- Job: the removable floor of a small carrier robot's load well, above its battery.
- Opening: 1,130 x 470 mm. Datum is its centre, x along and y across.
- Support: a bearer under each long side, from y = 212 outward, with M6 threads at x ±545, y ±222.
- Four stiffening tubes, 20 mm square and 410 mm long, lie across the underside at x ±122 and ±364. Each takes 4 mm rivets at y 0 and ±170.
- Load: 150 kg of goods, spread out.
- Melt water and grit must fall through; the battery below is sealed.
- One or two people in gloves lift the floor out for every battery change.
- Ten a year.

The floor has to carry, drain and come out by hand. I laser-cut it from 3 mm 5052 sheet, 1,128 x 468 mm, which leaves 1 mm all round. It weighs about 3.5 kg without its tubes.

Drainage comes from five rows of sixteen slots, 8 mm wide at 24 mm pitch. The rows stop short of the four tubes, so each tube lies under a solid band about 80 mm wide that takes its rivets. A solid margin of 50 mm along each side carries the load from the tube ends across to the bearers.

In the middle row, two pairs of neighbouring slots are joined into openings of 162 x 32 mm at y ±144. A gloved hand fits them, and no handle stands up into the load. Four 6.6 mm holes take the M6 screws.

CAD program (CadQuery, mm):

```python
"""Deck."""

import cadquery as cq

T3 = 3.04
CLEAR = {4: 4.5, 5: 5.5, 6: 6.6, 8: 9, 10: 11}  # clearance holes, ISO 273
RIVET_HOLE = 4.1
DECK_X = 564
DECK_Y = 234
SLOT_W, SLOT_PITCH, SLOT_COUNT = 8, 24, 16
SLOT_ROWS = ((-456, 108), (-244, 162), (0, 162), (244, 162), (456, 108))  # middle and length
HAND_HOLE, HAND_HOLE_Y = (SLOT_ROWS[2][1], SLOT_PITCH + SLOT_W), 6 * SLOT_PITCH  # two pairs of the middle row's slots are joined into grips
DECK_RIBS = (-364, -122, 122, 364)
DECK_RIVETS = (-170, 0, 170)
DECK_SCREW = (545, 222)


def make_deck():
    deck = cq.Workplane("XY").rect(2 * DECK_X, 2 * DECK_Y).extrude(T3).edges("|Z").fillet(3)

    slot_ys = [(i - (SLOT_COUNT - 1) / 2) * SLOT_PITCH for i in range(SLOT_COUNT)]
    for x, length in SLOT_ROWS:
        # the grips take the place of the slots they join
        points = [(x, y) for y in slot_ys if x != 0 or abs(abs(y) - HAND_HOLE_Y) > SLOT_PITCH]
        deck = deck.cut(cq.Workplane("XY").pushPoints(points).slot2D(length, SLOT_W).extrude(T3))

    hand_holes = (
        cq.Workplane("XY")
        .pushPoints([(0, -HAND_HOLE_Y), (0, HAND_HOLE_Y)])
        .rect(*HAND_HOLE)
        .extrude(T3)
        .edges("|Z")
        .fillet(SLOT_W / 2)
    )
    rivet_holes = (
        cq.Workplane("XY")
        .pushPoints([(x, y) for x in DECK_RIBS for y in DECK_RIVETS])
        .circle(RIVET_HOLE / 2)
        .extrude(T3)
    )
    screw_holes = (
        cq.Workplane("XY")
        .rarray(2 * DECK_SCREW[0], 2 * DECK_SCREW[1], 2, 2)
        .circle(CLEAR[6] / 2)
        .extrude(T3)
    )
    return deck.cut(hand_holes).cut(rivet_holes).cut(screw_holes)


result = make_deck()
```
